A clear plastic thigh socket has to be joined to the alignment coupling of a prosthetic leg, and 4,000 of these joining parts are needed a year. Measure from the foot of the coupling's pyramid, on its axis. The pyramid is 16 mm square at the tip and 12 mm high, undercut 8°, its corners turned to 19.5 mm diameter, on a dome of 22 mm radius that meets them at the foot; it must tilt 6° any way and is held by four M8 screws square to its faces. The socket's end is a sphere of 48.5 mm radius centred 56 mm up and 3.5 mm back, cut flat 43 mm below its centre. The joint carries 1,334 N and 155 N m, outdoors in rain. At full knee bend a cover passes close behind, so the part must stay thin there.

A ring for the pyramid must grow into thin arms that follow a sphere. Milling that from solid would waste most of the block, so it is investment cast in 420 stainless, then turned, tapped and tempered.

The ring's 26.5 mm opening lets the pyramid tilt. Its 6.25 mm wall gives each M8 screw five turns, and the screw holes slope 8° to meet the undercut faces squarely. Four M4 threads between them take screws through the socket's flat end, to back up the adhesive.

Four prongs about 2 mm thick taper from 26 to 12 mm wide and reach 44 mm up. If one opposite pair took the whole moment across the 91 mm between their upper holes, each would carry 1.7 kN, or 1.85 kN along its slope. Beside the upper 6 mm hole, where 15 mm² is left, that is about 125 MPa. Each prong has two such holes.

CAD program (CadQuery, mm):

```python
"""Socket anchor."""

import math
import cadquery as cq


def sin(degrees):
    return math.sin(math.radians(degrees))


def cos(degrees):
    return math.cos(math.radians(degrees))


def tan(degrees):
    return math.tan(math.radians(degrees))


def hole(at, along, d, depth, **more):
    """A hole drilled from at, depth to the drill's tip; more: tap, tap_depth."""
    return dict(at=at, along=along, d=d, depth=depth, **more)


def tapped(at, along, thread, tap_depth, depth):
    d, pitch = thread
    return hole(at, along, round(d - pitch, 2), depth, tap=d, tap_depth=tap_depth)


DOWN = (0, 0, -1)
M4 = (4, 0.7)
M8 = (8, 1.25)
DRILL_POINT = 118
PYRAMID_TIP, PYRAMID_H, PYRAMID_TAPER, PYRAMID_ROUND = 16, 12, 8, 19.5
DOME_R = 22
DOME_DROP = math.sqrt(DOME_R ** 2 - (PYRAMID_ROUND / 2) ** 2)
POCKET_R, SEAT_R = 13.25, 15
GRIP_Z = 5.2
GRIP_R = PYRAMID_TIP / 2 - (PYRAMID_H - GRIP_Z) * tan(PYRAMID_TAPER)


def on_dome(r):
    return r, math.sqrt(DOME_R ** 2 - r ** 2) - DOME_DROP


def set_screw_holes():
    holes = []
    for a in range(0, 360, 90):
        tip = cq.Vector(GRIP_R * cos(a), GRIP_R * sin(a), GRIP_Z)
        outward = cq.Vector(cos(a), sin(a), -tan(PYRAMID_TAPER)).normalized()
        holes.append(tapped(tip + outward * 15.5, outward * -1, M8, 13, 17))
    return holes


SEAT_Z = on_dome(SEAT_R)[1]
SOCKET_AT = (-3.5, 0, 56)  # centre of the socket's round end, from the pyramid's foot
SOCKET_R = 48.5
SOCKET_FLAT = 43
END_SCREW_R = 16.5
ANCHOR_R, PRONG_T, BOND = 19.5, 2, 0.05
PRONG_TIP_W, PRONG_ROOT_W, PRONG_TOP, PRONG_ROOT_Z, ANCHOR_DISH_D = 12, 26, 44, 15, 56
PRONG_HOLE_D, PRONG_HOLE_ANGLES = 6, (23, 37)
ANCHOR_RING = [(15.8, SEAT_Z), (ANCHOR_R, -1.4), (ANCHOR_R, 7), (ANCHOR_R + 2, SOCKET_AT[2] - SOCKET_FLAT - 1)]


def turn(profile):
    """A round piece from its half section in the XZ plane."""
    return profile.close().revolve(360, (0, 0, 0), (0, 1, 0))


def drill(body, holes):
    for h in holes:
        r = h["d"] / 2
        shoulder = h["depth"] - r / tan(DRILL_POINT / 2)
        mouth = [(h["tap"] / 2, 0), (h["tap"] / 2, h["tap_depth"]), (r, h["tap_depth"])] if "tap" in h else [(r, 0)]
        cutter = turn(cq.Workplane("XZ").polyline([(0, 0), *mouth, (r, shoulder), (0, h["depth"])]))
        place = cq.Plane(origin=h["at"], normal=h["along"]).location
        body = body.cut(cq.Workplane(obj=cutter.val().moved(place)))
    return body


END_THREADS = [
    tapped((END_SCREW_R * cos(a), END_SCREW_R * sin(a), SOCKET_AT[2] - SOCKET_FLAT), DOWN, M4, 9.3, 11.5)
    for a in range(45, 360, 90)
]
PRONG_WAYS = [
    cq.Vector(cos(a) * cos(dip), sin(a) * cos(dip), -sin(dip))
    for a in range(0, 360, 90)
    for dip in PRONG_HOLE_ANGLES
]
ANCHOR_HOLES = set_screw_holes() + END_THREADS + [
    hole(cq.Vector(*SOCKET_AT) + way * (SOCKET_R + PRONG_T + 0.2), way * -1, PRONG_HOLE_D, 5)
    for way in PRONG_WAYS
]


def anchor_casting():
    """The ring with its dish and four prongs, which follow the socket's end."""
    x, _, z = SOCKET_AT
    prong = (
        cq.Workplane("XZ")
        .polyline([
            (-PRONG_ROOT_W / 2, 0),
            (PRONG_ROOT_W / 2, 0),
            (PRONG_ROOT_W / 2, PRONG_ROOT_Z),
            (PRONG_TIP_W / 2 + 2, 26),
            (PRONG_TIP_W / 2, PRONG_TOP),
            (-PRONG_TIP_W / 2, PRONG_TOP),
            (-PRONG_TIP_W / 2 - 2, 26),
            (-PRONG_ROOT_W / 2, PRONG_ROOT_Z),
        ])
        .close()
        .extrude(2 * SOCKET_R, both=True)
        .edges("|Y").edges(">>Z[-2]").fillet(20)
        .edges("|Y").edges(">Z").fillet(4)
    )
    dish = cq.Workplane("XY").circle(ANCHOR_DISH_D / 2).extrude(z / 2)
    cross = prong.union(prong.rotate((0, 0, 0), (0, 0, 1), 90)).union(dish).translate((x, 0, 0))

    outer, inner, flat = SOCKET_R + PRONG_T, SOCKET_R + BOND, SOCKET_FLAT + BOND
    cup = turn(
        cq.Workplane("XZ")
        .moveTo(0, -outer)
        .threePointArc((outer * cos(45), -outer * sin(45)), (outer, 0))
        .lineTo(inner, 0)
        .threePointArc((inner * cos(30), -inner * sin(30)), (math.sqrt(inner ** 2 - flat ** 2), -flat))
        .lineTo(0, -flat)
    ).rotate((0, 0, 0), (0, 0, 1), 45).translate(SOCKET_AT)

    ring = turn(cq.Workplane("XZ").polyline([(0, SEAT_Z), *ANCHOR_RING, (0, ANCHOR_RING[-1][1])]))
    pocket = turn(
        cq.Workplane("XZ")
        .moveTo(0, z)
        .lineTo(POCKET_R, z)
        .lineTo(*on_dome(POCKET_R))
        .threePointArc(on_dome((POCKET_R + SEAT_R) / 2), on_dome(SEAT_R))
        .lineTo(0, SEAT_Z)
    )
    return cup.intersect(cross).union(ring).cut(pocket)


result = drill(anchor_casting(), ANCHOR_HOLES)
```
